Behind a mower's body a rail must keep branches off the rear housing and support the control console, outdoors; 200 are made a year. Both its ends meet the flat rear face of the machine's arch, 396 mm from the centre plane and 608 mm above the ground. The rear door, 632 mm wide, has its outer face 340 mm behind the arch and its top edge 601 mm above the ground, and has to draw straight back with the control box on it; the console's rear sheet, 624 mm wide, comes down to 645 mm above the ground, 414 mm behind the arch. Someone may lean on the rail's rear with 500 N.

A smooth loop round the housing is a job for bent tube: one piece of 25.4 × 2 mm S235, with welds only at the arch and the console. All bends have the same 60 mm radius, so one bending die makes it.

The rail starts level at 608 mm, but running straight back at that height its underside would be at 595 mm, in front of the door's top edge. So both legs climb 26 mm on their way back. The underside then passes at 621 mm, 20 mm above the door, which can draw out below it.

The rear run lies 420 mm behind the arch, and the console's sheet stands on its upper side. If the legs alone carried 500 N there, each would see 250 N × 420 mm = 105 N m. With a section modulus of 798 mm³ that is 132 MPa, well inside S235, and the console helps further.

The model, in build123d:

```python
"""Rear rail. x = 0 is the centre plane and z = 0 the ground; the arch's rear face is at y = 272, and +y points to the rear."""

from build123d import *

ARCH_Y = (217, 272)
TUBE_D = 25.4
TUBE_WALL = 2
TUBE_BEND = 60
CAGE_X = 398
REAR_HALF = [(CAGE_X - 2, ARCH_Y[1], 608), (CAGE_X - 2, 375, 608), (CAGE_X - 2, 490, 634), (CAGE_X - 2, 692, 634)]
REAR_RAIL = REAR_HALF + [(-x, y, z) for x, y, z in REAR_HALF[::-1]]
points = REAR_RAIL
d = TUBE_D
wall = TUBE_WALL
radius = TUBE_BEND

with BuildPart() as piece:
    with BuildLine():
        FilletPolyline(*points, radius=radius)
    with BuildSketch(Plane(points[0], z_dir=Vector(points[1]) - Vector(points[0]))):
        Circle(d / 2)
        if wall:
            Circle(d / 2 - wall, mode=Mode.SUBTRACT)
    sweep()

result = piece.part
```
